This wall closes the front of a robot's welded steel explosion-proof hull, a channel 344 mm wide inside with 18 mm inside bend radii, whose lid flange is welded across the wall's top edge 168 mm above the channel floor. Nine flameproof M20 × 1.5 sockets with 24 mm hexagons enter it in one row, 47 mm above that floor and 34 mm apart about the middle, and two 5 mm bracket legs are welded to its outer face 140 to 145 mm each side of the middle, from 81 to 162 mm up. It must hold 9.5 bar from inside and 14 bar in test, with at least five turns and 8 mm of thread at each socket, outdoors from −20 to 60 °C; 120 are needed a year.

The wall is a flat plate under pressure, held at floor and flange. I cut it by laser from 10 mm S355, which welds readily to the hull. As a clamped strip it sees 0.95 × 168² / (2 × 10²) = 134 MPa, and 198 MPa in the 14 bar test, against a yield of 355.

The same thickness carries the socket threads directly: 10 / 1.5 = 6.7 turns, so no welded bosses are needed. The holes leave only 14 mm of metal in each 34 mm of the row. That is acceptable there, because at 47 mm up the bending moment is only about a fifth of that at the floor.

The plate is 0.3 mm short of the channel on each side, and its lower corners have a radius of 18.5 mm. It therefore drops in past the bends and rests on the floor for welding. The nine holes are tapped through.

CAD program (CadQuery, mm):

```python
"""Hull end wall. It lies flat: x runs across the hull from its middle, y up, and the channel's floor is at y = 303."""

import cadquery as cq

TUB_HALF = 180
TUB_LOW = 295
TUB_TOP = 471
TUB_T = 8
TUB_R = 18
WALL_T = 10
FLOOR_Z = TUB_LOW + TUB_T
END_SOCKETS = [34 * k for k in range(-4, 5)]
END_SOCKET_Z = 350


wall = (
    cq.Workplane("XY", origin=(0, FLOOR_Z, 0))
    .box(2 * (TUB_HALF - TUB_T - 0.3), TUB_TOP - FLOOR_Z, WALL_T, centered=(True, False, False))
    .edges("|Z")
    .edges("<Y")
    .fillet(TUB_R + 0.5)
    .faces(">Z")
    .workplane(origin=(0, 0, 0))
    .pushPoints([(x, END_SOCKET_Z) for x in END_SOCKETS])
    .hole(20)  # M20 x 1.5
)

result = wall
```
